This screw shifts a microscope sideways by 12.7 mm each way, 1 mm a turn. It travels with two walls; its brass nut stands still. Distances run inward from the outer face of the knob-side wall, at mid travel.

- Bushes of 6 mm bore: 0 to 8 mm, flush with that wall, and 158 to 166 mm, closed at 166.
- Nut: M8 x 1, from 71 to 95 mm.
- Outside the wall a knob has a 6 mm hole, 15 mm deep, and an M4 set screw 9 mm from the face. Its hub bears on the bush. The screw must bear on the inside, with at most 0.1 mm end play.
- The screw must stop the nut on the knob's side. On the other side two jammed M8 x 1 nuts do so, from 107.7 to 115.7 mm.
- A coil spring, 13.9 mm inside, pushes wall and nut apart with 20 to 38 N. It needs guiding.
- Fitting, before the walls are on: the screw enters from the knob's side, the jammed nuts from the far end.
- Yearly need: 120.

Three jobs fall to one long collar: it takes the thrust inside the wall, stops the nut and guides the spring. It is 13 mm thick and runs from 8.05 to 58.3 mm. The first end leaves 0.05 mm of play at the wall. The second is where the nut arrives after 12.7 mm. Inside the 13.9 mm spring it has 0.45 mm all round.

The screw is turned from stainless steel 303, which does not seize in the brass nut. The M8 x 1 thread is 60.5 mm long and ends at 121.3 mm, beyond the jammed nuts. A 2.5 mm relief next to the collar lets the threading tool run out.

Both journals are turned to 5.96 mm for 0.04 mm play in the bushes. The far one also passes through the nut and the stop nuts during fitting. It ends at 165 mm, 1 mm short of the closed end. The spring pulls on the near journal with 38 N; at its flat, 26.8 mm², that is 1.4 MPa.

The knob's end stands out 14 mm, with a 10 mm flat under the set screw.

CAD program (CadQuery, mm):

```python
"""Transport X screw. z = 0 is the outer face of the knob-side wall; z runs outward to the knob, so distances inward are negative."""

import cadquery as cq

journal_flat = 0.5
feed_journal = 6
running_play = 0.04
thread_relief = 2.5
transport_travel = 25.4
upper_slide_x = (-93, 73)
cheek_t = 8
feed_thread = 8
feed_collar_d = 13
feed_stub = 14
cross_thread_length = 63
nut_post_x = (sum(upper_slide_x) / 2 - 12, sum(upper_slide_x) / 2 + 12)
cross_collar = (nut_post_x[1] + transport_travel / 2 - upper_slide_x[1], -cheek_t - 0.05)


def boss(d, z0, z1):
    """A cylinder along the z axis."""
    return cq.Workplane("XY", origin=(0, 0, z0)).circle(d / 2).extrude(z1 - z0)


def flat(d, z0, z1, side=-1):
    """The flat on a shaft on which a set screw bears."""
    return (
        cq.Workplane("XY", origin=(0, 0, z0))
        .moveTo(side * (d / 2 - journal_flat), -d)
        .lineTo(side * d, -d)
        .lineTo(side * d, d)
        .lineTo(side * (d / 2 - journal_flat), d)
        .close()
        .extrude(z1 - z0)
    )


collar = cross_collar
thread_length = cross_thread_length
length = upper_slide_x[1] - upper_slide_x[0] - 1

screw = (
    boss(feed_journal - running_play, -length, feed_stub)
    .union(boss(feed_collar_d, *collar))
    .union(boss(feed_thread, collar[0] - thread_length, collar[0] - thread_relief))
    .cut(flat(feed_journal, 4, feed_stub, 1))
)

result = screw
```
